- Lines the middle of a robot joint, so that a 15 mm cable bundle never touches the motor shaft. It turns with the output and carries the output encoder's ring.
- Datum: front end, z rearward.
- Output flange: M19 × 0.5 thread at z 1 to 4, a shoulder at z 0, and a 20 mm pilot up to z 8.5. The tube goes in from the rear.
- A 20 mm shaft seal, turning at 3,000 rpm, runs on it near z 10.
- Motor shaft, 21 mm bore, from z 13 to 64.
- Encoder hub, 20.03 mm bore, at z 64.5 to 68.5.
- Ball bearing, 20 × 27 × 4 mm, at z 81.2 to 85.2 in the rear cover. It must not creep forward onto the boards.
- Technicians remove the tube from the rear.
- Quantity: 1,500 a year.

The seal decides the material. Its lip runs at π × 20 mm × 50 rev/s = 3.1 m/s, so the track has to be hard, and it must not rust. I turn the tube from 420 stainless, harden the track and grind the outside to 19.99 mm.

With a 16.8 mm bore the wall is 1.6 mm. The bundle has 0.9 mm a side, and 0.5 mm of air remains to the motor shaft.

The nose is 19 mm for the thread, then a 15° cone leads up to full diameter. The cone opens the seal's lip as the tube goes in from the rear. The front end stops on the flange's shoulder.

A groove at z 79.5, 19.2 mm across, takes a snap ring in front of the bearing. The bearing can move 0.5 mm and no further. The wall there is still 1.2 mm. Two slots, 3 mm wide and 1.2 mm deep, in the rear end take a key.

The part in OpenSCAD (millimetres):

```openscad
// Centre tube. A key in the slots of its rear end screws it in, and takes it out with the output encoder's ring.

$fn = 96;

PILOT = 0.01;  // mean play of an H7/js6 spigot, off its diameter
EDGE = 0.3;  // lead-in and broken edge
BORE_D = 16.8;
RING_AT = 9.5;
RING_T = 3.5;
BAND_L = 11;
SENSOR_L = 8;
HOUSING_L = 29;
BAND_AT = RING_AT + RING_T;
SENSOR_AT = BAND_AT + BAND_L;
HOUSING_AT = SENSOR_AT + SENSOR_L;
COVER_AT = HOUSING_AT + HOUSING_L;
LEAD_IN = 15;  // slope of the cones that open the seals' lips
BEARING_W = 4;
SHOULDER_T = 1;
CLIP_GROOVE_W = 1.3;
CLIP_T = 1.2;
TUBE_D = 20;
TUBE_AT = 1.5;
TUBE_SLOT_W = 3;
TUBE_SLOT_DEPTH = 1.2;
TUBE_THREAD = 19;
TUBE_NOSE_L = 5;
TUBE_FIT = TUBE_D - PILOT;
// the 6704 floats between the cover's shoulder and a snap ring on the tube
TUBE_GROOVE_D = 19.2;
TUBE_CLIP_D = 22.7;
TUBE_FLOAT = 0.5;
CAP_L = 23.5;
CAP_WALL = 1.8;
CAP_FLOOR = CAP_L - CAP_WALL;
BOSS_END = CAP_FLOOR + BEARING_W + SHOULDER_T;
RAMP = 0.5 / tan(LEAD_IN);  // length of a lead-in for each mm of diameter
TUBE_L = COVER_AT + BOSS_END + 0.5 - TUBE_AT;
TUBE_RAMP_END = TUBE_NOSE_L + RAMP * (TUBE_D - TUBE_THREAD);
TUBE_CLIP_Z = COVER_AT + CAP_FLOOR - TUBE_FLOAT - CLIP_T - TUBE_AT;
NOSE_CHAMFER = 0.4;
REAR_CHAMFER = 0.5;
eps = 0.01;

// The (radius, z) section of the tube, with its chamfers.
module tube_section() {
    polygon([
        [BORE_D / 2, 0],
        [TUBE_THREAD / 2 - NOSE_CHAMFER, 0],
        [TUBE_THREAD / 2, NOSE_CHAMFER],
        [TUBE_THREAD / 2, TUBE_NOSE_L],
        [TUBE_FIT / 2, TUBE_RAMP_END],
        [TUBE_FIT / 2, TUBE_L - REAR_CHAMFER],
        [TUBE_FIT / 2 - REAR_CHAMFER, TUBE_L],
        [BORE_D / 2 + EDGE, TUBE_L],
        [BORE_D / 2, TUBE_L - EDGE]
    ]);
}

difference() {
    rotate_extrude()
        difference() {
            tube_section();
            // snap ring groove
            translate([TUBE_GROOVE_D / 2, TUBE_CLIP_Z])
                square([(TUBE_CLIP_D - TUBE_GROOVE_D) / 2, CLIP_GROOVE_W]);
        }

    // key slots
    translate([-TUBE_D, -TUBE_SLOT_W / 2, TUBE_L - TUBE_SLOT_DEPTH])
        cube([2 * TUBE_D, TUBE_SLOT_W, TUBE_SLOT_DEPTH + eps]);
}
```
